This is the running surface of a twin-wheel chair caster for wood, laminate and tile. Places along the axle are from the caster's middle plane, radii from the axle.

- The axle runs 25 mm above the floor.
- The tread sits on a nylon core of 20 mm radius, from 9 to 24.3 mm. Round it stands a flange of 22.5 mm radius, from 15.75 to 17.75 mm, with twelve notches of 1.5 mm radius.
- The core's flat outer edge, at 24.3 mm, stays bare.
- The core's bearing lies between 14 and 21.3 mm.
- The body's hood is at 27.7 mm radius, and its stem sleeve reaches 7.3 mm from the middle plane.
- Each wheel carries 250 N and often turns on the spot. It must not scratch the floor or creep on its core.
- No glue can be cured in this shop. Output is 2,000,000 a year.

A floor that scratches wants a soft tyre, and one that turns on the spot under load wants a tough one. I take TPU of about 90 Shore A and mould it straight over the core. It flows round the flange and into its notches, so shape holds it both ways without glue.

The tread is 5 mm thick, with 2.5 mm left over the flange. Its running face is crowned at 40 mm radius, highest 16.75 mm from the middle plane. The floor thus pushes within the length of the bearing, and contact stays away from the edges, which helps when the wheel pivots.

On the outside the crown runs into a broad round shoulder that meets the core's face. It ends at the core's flat edge, where the mould's steel can shut off. The inner corner is rounded at 1.5 mm. That side stands 1.7 mm clear of the sleeve.

CAD program (OpenSCAD, mm):

```openscad
// Tread.

$fn = 96;

DRAFT = 1;  // degrees: on walls
SLOPE = tan(DRAFT);
WHEEL_R = 25;
WHEEL_OUT = 24.5;
CROWN_R = 40;
CROWN_ARC = 2;  // the crown runs on for this angle past the wheel's middle, into the shoulder
TREAD_LIP = 0.4;
WHEEL_IN = 9;  // the tread's inner side
SHOULDER_IN = 1.5;
WHEEL_MID = (WHEEL_IN + WHEEL_OUT) / 2;
CORE_R = 20;
CORE_FACE = 24.3;
KEY_R = 22.5;  // flange that keys the tread
KEY_T = 2;
KEY_NOTCHES = 12;
NOTCH_R = 1.5;

key_low = WHEEL_MID - KEY_T / 2;
key_high = WHEEL_MID + KEY_T / 2;
key_root = CORE_R + SLOPE * (key_low - WHEEL_IN);

// The inner shoulder's arc touches the tread's side and the crown
crown_x = WHEEL_R - CROWN_R;
shoulder_z = WHEEL_IN + SHOULDER_IN;
shoulder_x = crown_x + sqrt(pow(CROWN_R - SHOULDER_IN, 2) - pow(WHEEL_MID - shoulder_z, 2));
crown_start = atan2(shoulder_z - WHEEL_MID, shoulder_x - crown_x);  // angle
crown_end = [crown_x + CROWN_R * cos(CROWN_ARC), WHEEL_MID + CROWN_R * sin(CROWN_ARC)];
lip = [CORE_R + TREAD_LIP, WHEEL_OUT];

// The outer shoulder's arc leaves the crown at a tangent and ends at the lip
crown_normal = [cos(CROWN_ARC), sin(CROWN_ARC)];
to_lip = lip - crown_end;
outer_r = -(to_lip * to_lip) / (2 * (to_lip * crown_normal));
outer_centre = crown_end - outer_r * crown_normal;
outer_end = atan2(lip[1] - outer_centre[1], lip[0] - outer_centre[0]);

// Points of an arc, without its first
function arc(centre, r, from, to, steps) = [
    for (i = [1 : steps])
        let (a = from + (to - from) * i / steps)
        centre + r * [cos(a), sin(a)]
];

module tread() {
    rotate_extrude()
        polygon(concat(
            [[CORE_R, WHEEL_IN], [shoulder_x, WHEEL_IN]],
            arc([shoulder_x, shoulder_z], SHOULDER_IN, -90, crown_start, 16),
            arc([crown_x, WHEEL_MID], CROWN_R, crown_start, CROWN_ARC, 24),
            arc(outer_centre, outer_r, CROWN_ARC, outer_end, 24),
            [[CORE_R, CORE_FACE], [key_root, key_high], [key_root, key_low]]
        ));
}

// Notches in the key flange
module notches() {
    for (i = [0 : KEY_NOTCHES - 1])
        rotate((i + 0.5) * 360 / KEY_NOTCHES)
            translate([KEY_R, 0])
                circle(r = NOTCH_R);
}

module key() {
    translate([0, 0, key_low])
        linear_extrude(height = KEY_T)
            difference() {
                circle(r = KEY_R);
                notches();
            }
}

difference() {
    tread();
    key();
}
```
